The hub joins a gauge's pointer to its spindle. It is pressed on once, at the zero mark, and never comes off. Take the pointer's back face as zero, forward positive.

The pointer is 0.3 mm thick and must be fixed to the hub for good, without glue. The spindle's end is 0.47 mm across up to -1.0, then tapers to 0.42 mm at -0.6. A jewel's front face is at -2.1, and 0.3 mm of end play must remain between it and the hub. Behind the pointer the hub passes a 4.8 mm hole in the dial, with screw heads that come within 2 mm of the axis and up to -0.5. The window is at +1.1.

The hub is in plain view. It carries only the pointer's own weight, some hundredths of a gram, plus knocks. 3,000 a year.

The metal must turn finely, look good bare and be soft enough to stake. Nickel silver does all three. The hub is turned in one chucking.

A 4.1 mm flange, 0.5 mm thick with a 0.3 mm chamfer, covers the pointer's hole from the front and stays 0.3 mm below the window. The pointer sits on a 2.3 mm neck. The neck's end is staked into a rim 3.1 mm across and 0.3 mm thick, which stays inside the screw heads.

From there a 1.1 mm shank runs back to -1.8, which leaves the 0.3 mm of end play. Its bore is broached to 0.46 mm, so the spindle goes in 0.01 mm tight over 0.8 mm. The spindle's taper enters freely and guides it. In front the bore opens to 0.8 mm, so only 1.8 mm has to be broached to size.

CAD program (CadQuery, mm):

```python
"""Hub."""

import cadquery as cq

DEPTH = 19
LIP_T = 0.5
SEAL_GAP = 1.2
WINDOW_T = 1
DISH = 0.7
SPACER_H = 1.4
DIAL_T = 0.8
POINTER_T = 0.3
HUB_D, HUB_H, HUB_CHAMFER, HUB_MOUTH, HUB_GAP = 4.1, 0.5, 0.3, 0.8, 0.3
HUB_NECK, HUB_SHANK, HUB_BORE, HUB_MOUTH_L, STAKE_D, STAKE_H = 2.3, 1.1, 0.46, 0.8, 3.1, 0.3
JEWEL_T = 0.6
LEDGE_T = 0.3
END_SHAKE = 0.3
Z_WINDOW = DEPTH - LIP_T - SEAL_GAP - WINDOW_T
Z_FACE = Z_WINDOW - SPACER_H
Z_DIAL = Z_FACE - DIAL_T
Z_JEWEL = Z_DIAL - LEDGE_T - JEWEL_T
Z_POINTER = Z_WINDOW + DISH - HUB_GAP - HUB_H - POINTER_T
HUB_BACK = Z_JEWEL + JEWEL_T + END_SHAKE - Z_POINTER

stake_d = STAKE_D
stake_h = STAKE_H

hub = (
    cq.Workplane("XY", origin=(0, 0, POINTER_T))
    .circle(HUB_D / 2)
    .extrude(HUB_H)
    .faces(">Z")
    .edges()
    .chamfer(HUB_CHAMFER)
    .faces("<Z")
    .workplane()
    .circle(HUB_NECK / 2)
    .extrude(POINTER_T)
    # the neck's end, staked over the pointer
    .faces("<Z")
    .workplane()
    .circle(stake_d / 2)
    .extrude(stake_h)
    .faces("<Z")
    .workplane()
    .circle(HUB_SHANK / 2)
    .extrude(-HUB_BACK - stake_h)
    .faces(">Z")
    .workplane()
    .cboreHole(HUB_BORE, HUB_MOUTH, HUB_MOUTH_L)
)

result = hub
```
